Please draw the middle one of three push keys that stand in a row on each half of a transmitter's face. It passes the thumb's press to a small switch on the circuit board.

All heights count from the board's top. The switch body, 4.5 mm square, is 3.2 mm high; its round plunger, 2.4 mm across, ends at 9 mm and travels 0.25 mm at about 2 N. The face above lies between 12.5 and 13.9 mm and has a 4.9 mm hole. The neighbouring keys are centred 7.8 and 6.3 mm away, and under the face they are 6.8 and 4.8 mm across.

The key goes on before the face is fitted and must stay in when a child picks at it. Two in each set, 400,000 a year.

The switch ends well below the face, so the key is a tall ABS moulding, 9 mm from foot to top. Its head is 4.2 mm across, 0.35 mm free in the hole, and stands 1.6 mm above the face, far more than the 0.25 mm travel.

A flange 5.8 mm across keeps it in. It sits 0.5 mm under the face, so it never holds the switch down, and leaves about 1 mm to the nearest key's flange.

The foot takes the plunger in a 2.5 mm bore, 2.5 mm deep. Three ribs crush as it is pressed on and grip without straining the 1 mm wall. A narrower core runs on toward the head, to even out the thickness; the shoulder between the two bores rests on the plunger and carries the press. The mould parts at the flange, which hides the gate under the face.

CAD program (build123d, mm):

```python
"""Middle key. z counts from the floor under the transmitter; the board's top is at z = 13.5. Round the keys the face is sunk 0.6 below FACE."""

import math
from build123d import *

PLAY = 0.1
BITE = 0.1
RIB_R = 0.2
RIB_L = 1.5
WALL = 2
FACE = 28
KEYS = [(0, 5.2), (7.8, 4.2), (14.1, 3.2)]
KEY_TOP = 29
KEY_FOOT = 20
PLUNGER_D = 2.4
PLUNGER_TOP = 22.5
FLANGE_GAP = 0.5


def turned(*points, angle=360):
    """A solid of revolution about z through points (r, z), spread evenly about +x."""
    profile = Face(Wire.make_polygon([(r, 0, z) for r, z in points]))
    return Solid.revolve(profile, angle, Axis.Z).rotate(Axis.Z, -angle / 2 if angle < 360 else 0)


def crush_ribs(across_seat, mouth, floor, angles, bite=BITE):
    """Ribs along a seat's wall, from a lead-in at mouth to the seat's floor. They yield, so the hub round them doesn't."""
    rib = turned((0, mouth), (RIB_R / 8, mouth), (RIB_R, mouth + math.copysign(0.4, floor - mouth)), (RIB_R, floor), (0, floor))
    return [Rot(0, 0, angle) * Pos(across_seat / 2 - bite + RIB_R, 0) * rib for angle in angles]


d = KEYS[1][1]

under = FACE - WALL - FLANGE_GAP
with BuildPart() as button:
    add(turned((0, KEY_TOP), (d / 2 - 0.45, KEY_TOP), (d / 2 - 0.04, KEY_TOP - 0.4), (d / 2, under), (d / 2 + 0.8, under), (d / 2 + 0.82, under - 1), (max(d / 2 - 0.3, 2.25), under - 1),
               (max(d / 2 - 0.3, 2.25) - 0.06, KEY_FOOT), (0, KEY_FOOT)))
    bore, core = (PLUNGER_D + PLAY) / 2, min(d / 2 - 0.9, 0.9)
    add(turned((0, KEY_FOOT), (bore + 0.25, KEY_FOOT), (bore, KEY_FOOT + 0.3), (bore, PLUNGER_TOP), (core, PLUNGER_TOP), (core - 0.05, KEY_TOP - 1.4), (0, KEY_TOP - 1.4)), mode=Mode.SUBTRACT)
    add(crush_ribs(PLUNGER_D, PLUNGER_TOP - RIB_L, PLUNGER_TOP, (0, 120, 240)))

result = button.part
```
